Each arm of our toy robot has an upper arm in two halves, meeting at x 0. You have the half toward +x, the same piece in both arms: 120,000 a year.

The origin is the pivot on which the arm spreads; it runs along y, and z is up.

- Shoulder: an 8 mm tube on that pivot. A rubber ring, 10 mm in mean diameter, presses on the arm's rear face at y 8.5 with about 48 N; a ring-shaped boss backs the front face at y −8.5. The shoulder's edges stop the arm's flanks, 13.5 mm from the pivot.
- Elbow: axis along x at z −46. The knuckle is 18.5 mm across and reaches x ±8; its bore is 8.45 mm, and a rubber ring of 8 mm bore sits in it. The forearm leaves 19.5 mm across and is open at its sides.
- Other half: a 5.5 mm boss on the elbow axis ending at x −10, a tube at z −11.5 meeting yours at x −5, and a 3 mm hole at z −28.

The ring's 48 N is the load that matters: on a hollow bar it would slowly push the rear wall in, and the arm would go slack. I mould the half in ABS with 1.8 mm walls and tie front to rear with two ribs, 1.1 mm thick, that begin 4.5 mm above and below the pivot. The ring's force passes through them to the boss in front.

The pivot hole, 8.55 mm, lies half in each piece, so the arm closes round it. The bar is 17 mm deep and its flank is at 13.5 mm, as the stops need.

At the elbow the bar ends in half a barrel. From it a screw tube, about 8 mm across, runs through the knuckle and serves as its pin. The tip is thinned to lead it into the rubber ring without cutting it. A boss at z −11.5 takes the second screw, and a peg at z −28 keeps the long seam from shearing between them.

The model, in FreeCAD:

```python
"""Upper arm left half."""

import math

import FreeCAD as App
import Part
from FreeCAD import Vector

WALL = 1.8
DRAFT = 1.0
RIB_DRAFT = 0.6
FAR = 450
WELL_D, TUBE_D, BOSS_D, PILOT_D, CLEAR_D, FLOOR, SPIGOT = 5.6, 8, 5.5, 2.05, 3, 1.8, 1.2
UPPER_ARM = 46
BAR_X, BAR_Y, BARREL_D, BARREL_X, KNUCKLE_X = 13.5, 8.5, 18.5, 24, 8
ELBOW_PILLAR, UPPER_ARM_PILLAR, UPPER_ARM_PEG, PEG_D = (0, -UPPER_ARM, -KNUCKLE_X - 2), (0, -11.5, -5), (0, -28), 3
SPREAD_RIB_Z = 4.5
SPREAD_RIB_T = 1.1


def spot(axis, u, v, w):
    """The point at w along an axis; u and v are the two other coordinates, in the order x, y, z."""
    return Vector(*{"X": (w, u, v), "Y": (u, w, v), "Z": (u, v, w)}[axis])


def lean(length, degrees=DRAFT):
    return abs(length) * math.tan(math.radians(degrees))


def rect(u0, u1, v0, v1, r=0):
    return [(u0, v0, r), (u1, v0, r), (u1, v1, r), (u0, v1, r)]


def grown(outline, by):
    """An outline of corners (u, v) or (u, v, radius), moved outward."""
    points = [Vector(p[0], p[1], 0) for p in outline]
    hand = math.copysign(1, sum(a.cross(b).z for a, b in zip(points, points[1:] + points[:1])))
    moved = []
    for k, p in enumerate(points):
        a, b = (p - points[k - 1]).normalize(), (points[(k + 1) % len(points)] - p).normalize()
        corner = p + (a + b).cross(Vector(0, 0, hand)) * (by / (1 + a.dot(b)))
        radius = outline[k][2] if len(outline[k]) > 2 else 0
        moved.append((corner.x, corner.y, radius and max(radius + by * math.copysign(1, a.cross(b).z * hand), 0.2)))
    return moved


def contour(points, radii):
    """A closed wire through points, its corners rounded."""
    arcs, ends = [], []
    for k, (p, r) in enumerate(zip(points, radii)):
        if not r:
            ends.append((p, p))
            arcs.append([])
            continue
        a, b = (points[k - 1] - p).normalize(), (points[(k + 1) % len(points)] - p).normalize()
        half = a.getAngle(b) / 2
        start, end = p + a * (r / math.tan(half)), p + b * (r / math.tan(half))
        middle = p + (a + b).normalize() * (r / math.sin(half) - r)
        ends.append((start, end))
        arcs.append([Part.Arc(start, middle, end).toShape()])
    edges = []
    for k in range(len(points)):
        edges += arcs[k]
        edges.append(Part.LineSegment(ends[k][1], ends[(k + 1) % len(points)][0]).toShape())
    return Part.Wire(edges)


def tiers(axis, outline, levels):
    """An outline carried along an axis through levels (place, growth)."""
    rings = [(w, grown(outline, by)) for w, by in levels]
    wires = [contour([spot(axis, u, v, w) for u, v, _ in ring], [p[2] for p in ring]) for w, ring in rings]
    return Part.makeLoft(wires, True, True)


def prism(axis, outline, start, end, draft=DRAFT):
    """A drafted extrusion: true to the outline at start, narrower at end."""
    return tiers(axis, outline, [(start, 0), (end, -math.copysign(lean(end - start, abs(draft)), draft))])


def turned(axis, at, profile):
    """A revolved profile of (diameter, place), closed along the axis unless it closes itself."""
    closed = profile[:-1] if profile[0] == profile[-1] else [(0, profile[0][1]), *profile, (0, profile[-1][1])]
    points = [spot(axis, at[0] + d / 2, at[1], w) for d, w in closed]
    section = Part.Face(Part.makePolygon(points + points[:1]))
    solid = section.revolve(spot(axis, *at, 0), spot(axis, 0, 0, 1), 360)
    if solid.Volume < 0:
        solid.reverse()
    return solid


def post(axis, at, d, start, end, draft=DRAFT):
    """A drafted pin or hole: d across at start, narrower at end."""
    return turned(axis, at, [(d, start), (d - 2 * math.copysign(lean(end - start, abs(draft)), draft), end)])


def block(x0, x1, y0, y1, z0, z1):
    return Part.makeBox(abs(x1 - x0), abs(y1 - y0), abs(z1 - z0), Vector(min(x0, x1), min(y0, y1), min(z0, z1)))


def beyond(axis, place, way, far=FAR):
    """All that lies on one side of a flat parting."""
    a, b = spot(axis, -far, -far, place), spot(axis, far, far, way * far)
    return block(a.x, b.x, a.y, b.y, a.z, b.z)


def overrun(axis, place, way):
    """Stock past the parting, for pillars that reach into the other shell."""
    return beyond(axis, place, way, FAR - 30)


def wells(axis, way, pillars, floor=FLOOR):
    """The counterbores of screws whose heads lie toward way."""
    return [post(axis, (u, v), WELL_D, seat + way * floor, seat + way * 70, -RIB_DRAFT) for u, v, seat in pillars]


def tubes(axis, way, pillars):
    """The tubes round those counterbores, each with a socket for the other shell's boss."""
    profile = [(CLEAR_D, FLOOR + 0.5), (CLEAR_D, 0), (BOSS_D + 0.15, 0), (BOSS_D + 0.25, -SPIGOT), (TUBE_D, -SPIGOT), (TUBE_D + 2 * lean(70, RIB_DRAFT), 70)]
    return [turned(axis, (u, v), [(d, seat + way * w) for d, w in profile]) for u, v, seat in pillars]


def bosses(axis, way, pillars, length=30):
    """Bosses for screws that come from way, cored down to the wall."""
    profile = [(PILOT_D - 2 * lean(length - 1, RIB_DRAFT), length - 1), (PILOT_D, 0), (BOSS_D, 0), (BOSS_D + 2 * lean(length, RIB_DRAFT), length)]
    return [turned(axis, (u, v), [(d, seat - way * w) for d, w in profile]) for u, v, seat in pillars]


side = 1

elbow, sunk, held = (0, -UPPER_ARM), ELBOW_PILLAR, UPPER_ARM_PILLAR
front = [(-BAR_X, -70), (BAR_X, -70), (BAR_X, 3), (3.2, 14), (-3.2, 14), (-BAR_X, 3)]
peg = [(PEG_D - 0.8, -4), (PEG_D - 0.16, -3.4), (PEG_D - 0.08, 0.1), (PEG_D + 1.3, 0.1), (PEG_D + 1.6, BAR_X)]
bays = (-UPPER_ARM, -SPREAD_RIB_Z - SPREAD_RIB_T), (-SPREAD_RIB_Z, SPREAD_RIB_Z), (SPREAD_RIB_Z + SPREAD_RIB_T, 9.4)  # between the ribs
lead_in = [(TUBE_D + by, ELBOW_PILLAR[2] - SPIGOT + x) for by, x in ((-0.8, -0.2), (0.2, 1.5), (0.2, -0.2), (-0.8, -0.2))]  # takes the elbow's tube into its friction ring

outside = tiers("X", rect(-BAR_Y, BAR_Y, -UPPER_ARM, 11.2), [(-side, 0), (side * (BAR_X - 1.2), -0.15), (side * BAR_X, -1.3)])
outside = outside.common(prism("Y", grown(front, 0.1), -12, 12, 0))
outside = outside.fuse(turned("X", elbow, [(BARREL_D + 0.2, -side), (BARREL_D - 0.3, side * (BARREL_X - 2)), (BARREL_D - 4.5, side * BARREL_X), (10, side * BARREL_X), (8.6, side * (BARREL_X - 1.2))]))
outside = outside.fuse(overrun("X", -side * 0.5, -side)).removeSplitter()
outside = outside.cut(wells("X", side, [sunk]))

hollows = [prism("X", rect(-BAR_Y + WALL, BAR_Y - WALL, *bay, WALL / 2), -side, side * (BAR_X - WALL)) for bay in bays]
core = hollows[0].fuse(hollows[1:])
core = core.common(prism("Y", grown(front, -WALL), -12, 12, 0))
core = core.fuse(post("X", elbow, BARREL_D - 2 * WALL, 0, side * (BARREL_X - 2.8)))
core = core.fuse(beyond("X", 0, -side)).removeSplitter()
core = core.fuse(prism("X", rect(-12, 12, -UPPER_ARM - 12, -UPPER_ARM + BARREL_D / 2 + 0.3), side * (KNUCKLE_X + 0.2), -side, -3))
core = core.fuse(post("Y", (0, 0), TUBE_D + 0.55, -BAR_Y - 0.1, BAR_Y + 0.1, 0)).removeSplitter()
core = core.cut(tubes("X", side, [sunk]) + bosses("X", -side, [held]))
core = core.cut(turned("X", UPPER_ARM_PEG, peg))
core = core.fuse(turned("X", elbow, lead_in)).removeSplitter()

result = outside.cut(core).removeSplitter()
Part.show(result)
```
